Covers the back of the thumb between knuckle and end joint in a powered glove. Datum: skin on the back of the knuckle, y along the thumb, z toward its pad, sizes in mm.

- The thumb is 16 to 17 thick here. Its middle lies at z = 9 near the knuckle and z = 12 at y = 36.
- A webbing strip 12 wide runs along the back, its inner face at z = −1.5, and is sewn on. At y = 20 the strip turns by 17° toward the pad.
- The cover of the thumb's end starts at y = 29, z = 1, 24 wide, and slopes by 45°. It is sewn on.
- At the knuckle, the panel over the thumb's root is sewn on.
- Both joints bend by up to 50°, and the pad side must stay open.
- 30,000 a year.

This piece is the soft layer between skin and strip, so its thickness is nearly given: the strip lies 1.5 mm behind the skin, and I use 1.5 mm laminated fabric.

Heat-setting over a pad gives it an arch that a flat cut would not hold. The arch covers the back and both flanks and ends at z = 13, which leaves the pad open.

It runs from y = 4 to 28.5, so it stops short of the knuckle's fold and meets the next cover at its start. The width grows from 25 to 28 mm. Inside, that leaves 3 to 4 mm on average beside the thumb.

The back is nearly level as far as y = 14. From there it falls by 2.8 mm toward the pad and so follows the strip's 17° turn. Without that fall the cloth would stand off and rub at the seam.

The model, in FreeCAD:

```python
"""Thumb sleeve, drawn with its back up: z = 0 here is the open edge, at z = 13 from the datum, and z points away from the pad. y is the datum's."""

import math
import FreeCAD as App
import Part
from FreeCAD import Vector

CLOTH = 1.5  # laminated fabric
COT_FULL = 3
SLEEVE_ROWS = [(4, -12.5, 12.5, 14.3), (14, -13, 13, 14.5), (21, -13.5, 13.5, 13.7), (28.5, -14, 14, 11.7)]


def spline(points, start, end):
    """A cubic spline through the points at parameters 0, 1, 2..., with these derivatives at its ends."""
    n = len(points) - 1
    slopes, weights = [start], [0.0]
    for i in range(1, n):
        weight = 1 / (4 - weights[-1])
        slopes.append(((points[i + 1] - points[i - 1]) * 3 - slopes[-1]) * weight)
        weights.append(weight)
    slopes.append(end)
    for i in range(n - 1, 0, -1):
        slopes[i] = slopes[i] - slopes[i + 1] * weights[i]
    poles = [points[0], points[0] + start * (1 / 3)]
    for i in range(1, n):
        poles.append(points[i] * 2 - points[i + 1] + (slopes[i] * 2 + slopes[i + 1]) * (1 / 3))
    poles += [points[n] - end * (1 / 3), points[n]]
    curve = Part.BSplineCurve()
    curve.buildFromPolesMultsKnots(poles, [4] + [1] * (n - 1) + [4], [float(k) for k in range(n + 1)], False, 3)
    return curve.toShape()


def arch(y, x0, x1, base, high, full):
    """Half of a super-ellipse across Y. full: 2 an ellipse, 4 nearly square."""
    turns = [k * math.pi / 400 for k in range(401)]
    rise = [abs(math.sin(t)) ** (2 / full) if 0 < k < 400 else 0 for k, t in enumerate(turns)]
    fine = [Vector((x0 + x1) / 2 + (x1 - x0) / 2 * math.copysign(abs(math.cos(t)) ** (2 / full), math.cos(t)), y, base + high * r) for t, r in zip(turns, rise)]
    run = [0.0]
    for a, b in zip(fine, fine[1:]):
        run.append(run[-1] + (b - a).Length)
    points = [fine[0]]
    for k in range(1, 12):
        s = run[-1] * k / 12
        i = max(j for j in range(400) if run[j] <= s)
        points.append(fine[i] + (fine[i + 1] - fine[i]) * ((s - run[i]) / (run[i + 1] - run[i])))
    points.append(fine[-1])
    way = Vector(0, 0, run[-1] / 12)
    return spline(points, way, way * -1)


def even(rows, count=20):
    """Rows at even steps, on curves that pass through the given ones and never overshoot them."""
    steps = [math.hypot(b[0] - a[0], max(abs(v - u) for u, v in zip(a[1:], b[1:]))) for a, b in zip(rows, rows[1:])]
    rates = [[(v - u) / h for u, v in zip(a, b)] for a, b, h in zip(rows, rows[1:], steps)]
    slopes = [rates[0], *([2 * p * q / (p + q) if p * q > 0 else 0 for p, q in zip(a, b)] for a, b in zip(rates, rates[1:])), rates[-1]]
    out = []
    for i in range(count):
        s, k = i * sum(steps) / (count - 1), 0
        while k < len(steps) - 1 and s > steps[k]:
            s, k = s - steps[k], k + 1
        t, h = s / steps[k], steps[k]
        out.append([(1 + 2 * t) * (1 - t) ** 2 * a + t * (1 - t) ** 2 * h * p + t * t * (3 - 2 * t) * b + t * t * (t - 1) * h * q for a, b, p, q in zip(rows[k], rows[k + 1], slopes[k], slopes[k + 1])])
    return out


def last(rows, full, cloth=0.0):
    """A solid arch along Y through rows (y, x0, x1, height). With cloth: the pad under a cloth of that thickness, which runs on past its edges."""
    sunk = 0.3 if cloth else 0.0
    if cloth:
        near = [(rows[max(k - 1, 0)], rows[min(k + 1, len(rows) - 1)]) for k in range(len(rows))]
        inset = [[cloth * math.hypot(1, (b[i] - a[i]) / (b[0] - a[0])) for i in (1, 2, 3)] for a, b in near]
        rows = [(y, x0 + i0, x1 - i1, high - i2 + sunk) for (y, x0, x1, high), (i0, i1, i2) in zip(rows, inset)]
        rows[0] = (rows[0][0] - 1, *rows[0][1:])
        rows[-1] = (rows[-1][0] + 1, *rows[-1][1:])
    wires = []
    for y, x0, x1, high in even(rows):
        corners = [Vector(x0, y, -sunk)]
        if cloth:
            corners += [Vector(x0, y, -2 * cloth), Vector(x1, y, -2 * cloth)]
        corners.append(Vector(x1, y, -sunk))
        lines = [Part.LineSegment(a, b).toShape() for a, b in zip(corners, corners[1:])]
        wires.append(Part.Wire([arch(y, x0, x1, -sunk, high, full), *lines]))
    return Part.makeLoft(wires, True, False, False, 8)


result = last(SLEEVE_ROWS, COT_FULL).cut(last(SLEEVE_ROWS, COT_FULL, CLOTH))
Part.show(result)
```
